The idler of a rubber track is pushed outward by an M20 screw acting on a sliding hollow bar, and this piece passes the screw's push into the end of the bar. The bar measures 40 × 50 mm with 6 mm walls and corners rounded to 9 mm, and the screw lies on its axis and must not turn. Push reaches 15.5 kN when the machine pulls hard in one direction. At assembly this end goes first through a sleeve with a 42 × 52 mm opening, so nothing may stand out beyond the bar. Two are used on each machine, 400 a year, outdoors.

A plate across the bar's end is enough, with the screw set in a hole and welded all round, so that it can neither turn nor slip through. I cut it by laser from 8 mm S235.

The plate is 36 × 46 mm, 2 mm smaller than the bar on each side. That ledge takes the weld and keeps it within the bar's outline, so the end still passes through the sleeve. The corners have a radius of 7 mm, which inside the bar's 9 mm keeps the ledge at 2 mm all the way round. A radius of 3 mm would leave only 0.3 mm there, and the weld would stand out. The bar's opening is 28 × 38 mm, so the plate rests on 4 mm of wall on every side.

The hole is 20.2 mm, which centres the screw but doesn't hold it square: 0.2 mm of play in 8 mm of plate lets it lean by 2.5 mm in every 100 mm of its length. A jig must hold it square while it is welded. Round that hole the full push shears 3.14 × 20.2 × 8 = 508 mm² of plate, at 15,500 / 508 = 31 MPa.

The hole is plain, so the screw's weld carries all of the push. It is a 5 mm fillet all round, on the side away from the bar. Its throat is 3.5 mm, which gives 3.14 × 20 × 3.5 = 220 mm² and 15,500 / 220 = 70 MPa, well within what a fillet on S235 bears.

Bending loads the plate most. If the bar's two long walls took it all, each half of the push would act 6.4 mm from the middle and be borne 14 mm from it. That is 7,750 × 7.6 = 58,900 N·mm on a section of (46 − 20.2) × 8² / 6 = 275 mm³, or 214 MPa. S235 yields at 235 MPa, so the plate holds, but with little to spare; the short walls take a share and ease it somewhat.

CAD program (CadQuery, mm):

```python
"""Slide end."""

import cadquery as cq

HEAVY = 6
TUBE_CORNER = 1.5  # a corner's radius in walls
THICK = 8
SLIDE_BAR = (40, 50, HEAVY)
SCREW_D = 20

# A ledge of 2 for the weld, round the corners too
w, h, r = SLIDE_BAR[0] / 2 - 2, SLIDE_BAR[1] / 2 - 2, TUBE_CORNER * SLIDE_BAR[2] - 2

result = (
    cq.Workplane("XY")
    .box(2 * w, 2 * h, THICK, centered=(True, True, False))
    .edges("|Z")
    .fillet(r)
    .faces(">Z")
    .workplane(origin=(0, 0, THICK))
    .hole(SCREW_D + 0.2)
)
```
